Each of a robot's two ball conveyors is driven at its lowest shaft. The motor turns the shaft by chain, and four pulleys on it pull round cords.

Positions are from the shaft's middle:
- Pulleys at 73 and 219 mm either side, bore 12.73 mm, held by set screws. Each cord pulls its pulley sideways with about 70 N (estimate).
- Chain sprocket near the left end, bore 12.7 mm, with a key 3.2 mm square and 16 mm long centred at 271 mm.
- On one of the two shafts, rubber paddles with an 11.5 mm bore are stretched on, from 116 to 176 mm either side.
- Self-aligning bearings, bore 8 mm, in blocks whose inner faces are 297 mm either side. They accept 2.5 degrees of tilt.
- The shaft may bow by 5 mm at most.
- Torque 3 N m in use, 13 N m at stall; 536 rpm.
- The workshop's lathe takes 400 mm between centres.

Two are needed a year, for dry indoor use.

Stiffness decides the material. With 70 N at each of four pulleys, a 12.7 mm steel bar bows by about 3 mm and tilts its ends by about 1 degree. Aluminium of the same size would bow three times as far, past the 5 mm limit. The bending stress in steel is 70 x 308 / 201 = 107 MPa, which C45 bears easily.

The bar is 594 mm long, so journals can't be turned on it in this lathe. Bright bar is sawn to length instead, and a socket is reamed in each end: 7.98 mm in diameter and 18 mm deep. Bought 8 mm dowels of unhardened steel, pressed in, become the journals. The body needs no turning, since pulleys and sprocket fit bright bar as it comes.

The only other cut is a closed keyseat for the sprocket, 1.8 mm deep. It begins 18 mm from the end, just where the socket's full bore stops, so only the drill's point reaches under it.

Zinc plating keeps rust off.

The part in OpenSCAD (millimetres):

```openscad
// Drive shaft.

$fn = 96;
eps = 0.01;

PLATE = 8;
DOWEL_TIGHT = 7.98;
LEAD_IN = 0.4;
SIDE_Y = 305;  // outer face of a bearing block, from the shaft's middle
SHAFT = 12.7;
KEY = 3.2;
KEYSEAT_DEPTH = 1.8;
SHORT_KEY = 16;
BLOCK_Y = SIDE_Y - PLATE;  // inner face of a bearing block
SHOULDER_Y = BLOCK_Y;
CHAIN_Y = 276;
SPROCKET_KEY_Y = CHAIN_Y - 5;
SOCKET_DEPTH = 18;
DRIVE_KEYSEATS = [[SPROCKET_KEY_Y, SHORT_KEY]];  // middle, length

// Closed keyseats on the +x side of a 12.7 shaft.
module keyseats(seats) {
    for (seat = seats)
        translate([SHAFT / 2 - KEYSEAT_DEPTH, 0, seat[0]])
            rotate([90, 0, 90])
                linear_extrude(KEYSEAT_DEPTH + eps)
                    hull()
                        for (side = [-1, 1])
                            translate([0, side * (seat[1] + 0.2 - KEY) / 2])
                                circle(d = KEY);
}

// A reamed bore up from z = 0, with a chamfer at its mouth.
// It ends in the drill's point.
module ream_socket(d) {
    rotate_extrude()
        polygon([
            [0, -eps],
            [d / 2 + LEAD_IN, -eps],
            [d / 2 + LEAD_IN, 0],
            [d / 2, LEAD_IN],
            [d / 2, SOCKET_DEPTH],
            [0, SOCKET_DEPTH + 0.3 * d]
        ]);
}

// A bar along z, with a reamed socket in each end.
module socketed_bar(d, half, socket) {
    difference() {
        cylinder(d = d, h = 2 * half, center = true);
        for (end = [0, 1])
            mirror([0, 0, end])
                translate([0, 0, -half])
                    ream_socket(socket);
    }
}

difference() {
    socketed_bar(SHAFT, SHOULDER_Y, DOWEL_TIGHT);
    keyseats(DRIVE_KEYSEATS);
}
```
